An attendant pushes a 40 kg robot from floor to floor by a crossbar. This part joins that bar to the chassis and leads a cable up to it; 200 are needed each year.

Datum: the axis of an upright socket in the chassis, heights from the floor. The socket has a 25.6 bore and its mouth is at 548. It is slit, and an M6 bolt running across the robot at height 530 draws it shut. Below height 400 the bore must stay free for cables.

The crossbar is a 22 mm stainless tube lying across the robot, its axis 67 ahead of the socket's axis and 879 up. It will be welded on. A 4 mm cable runs inside from the socket into the bar.

Design for 100 N, forward or back, at the bar. The part is in plain view, handled daily and wiped with cleaners.

The cable wants a hollow part and the wiping wants a bare metal that does not rust, so I take stainless 304 tube, 25 × 2, polished after welding. It slides into the 25.6 bore with 0.6 of play, which the bolt closes.

At the socket's mouth the bar is 331 up: 100 × 331 = 33,100 N mm, over a section modulus of 770 mm³, is 43 MPa. That is far below the roughly 200 MPa at which 304 yields.

One bend of 28° at a 150 radius, six times the diameter, brings the end to the bar without flattening the tube or pinching the cable. The top is coped to the 22 mm bar, so the weld runs round a close joint.

The foot ends at height 400, with 148 inside the socket. The 6.6 bolt hole goes through the sides of the tube. Pushing bends the front and back most, so the hole costs little strength.

The part in FreeCAD (millimetres):

```python
"""Handle post. The origin is on the socket's axis at the post's foot, 400 above the floor; z is up and -y is ahead.

POST_Y and BAR are places on the robot: y runs back from near its front, and heights are from the floor.
"""

import math
import FreeCAD as App
import Part
from FreeCAD import Vector

LEFT = Vector(1, 0, 0)
RIGHT = Vector(-1, 0, 0)
CLEAR = {3: 3.4, 4: 4.5, 5: 5.5, 6: 6.6, 8: 8.4}  # ISO 273 clearance holes
POST_Y, POST_D, POST_WALL, POST_FOOT, POST_LEAN, POST_BEND = 549, 25, 2, 400, 28, 150
BAR = (482, 879)
BAR_D = 22
HANDLE_BOLT_Z = 530


def sin(degrees):
    return math.sin(math.radians(degrees))


def cos(degrees):
    return math.cos(math.radians(degrees))


def tan(degrees):
    return math.tan(math.radians(degrees))


def cross_hole(radius, centre, direction):
    """A cutter along direction, reaching POST_D to each side of centre."""
    return Part.makeCylinder(radius, 2 * POST_D, centre - direction * POST_D, direction)


POST_WAY = Vector(0, -sin(POST_LEAN), cos(POST_LEAN))
POST_KNEE = BAR[1] - (POST_Y - BAR[0]) / tan(POST_LEAN) - POST_FOOT
POST_TOP = Vector(0, BAR[0] - POST_Y, BAR[1] - POST_FOOT)
POST_SHORT = 4  # the coped end stops this far from the crossbar's axis

end = POST_TOP - POST_WAY * POST_SHORT

# the bend starts and ends this far from the knee
bend_leg = POST_BEND * tan(POST_LEAN / 2)
bend_start = Vector(0, 0, POST_KNEE - bend_leg)
bend_end = Vector(0, 0, POST_KNEE) + POST_WAY * bend_leg
bend_centre = bend_start + Vector(0, -POST_BEND, 0)

ring = Part.makeFace(
    [
        Part.Wire(Part.makeCircle(POST_D / 2)),
        Part.Wire(Part.makeCircle(POST_D / 2 - POST_WALL)),
    ],
    "Part::FaceMakerBullseye",
)
bend_ring = ring.translated(bend_start)
lean_ring = bend_ring.rotated(bend_centre, Vector(1, 0, 0), POST_LEAN)

upright = ring.extrude(bend_start)
bend = bend_ring.revolve(bend_centre, Vector(1, 0, 0), POST_LEAN)
lean = lean_ring.extrude(end - bend_end)
post = upright.multiFuse([bend, lean]).removeSplitter()

post = post.cut(cross_hole(BAR_D / 2, POST_TOP, LEFT))
post = post.cut(cross_hole(CLEAR[6] / 2, Vector(0, 0, HANDLE_BOLT_Z - POST_FOOT), RIGHT))

result = post
Part.show(result)
```
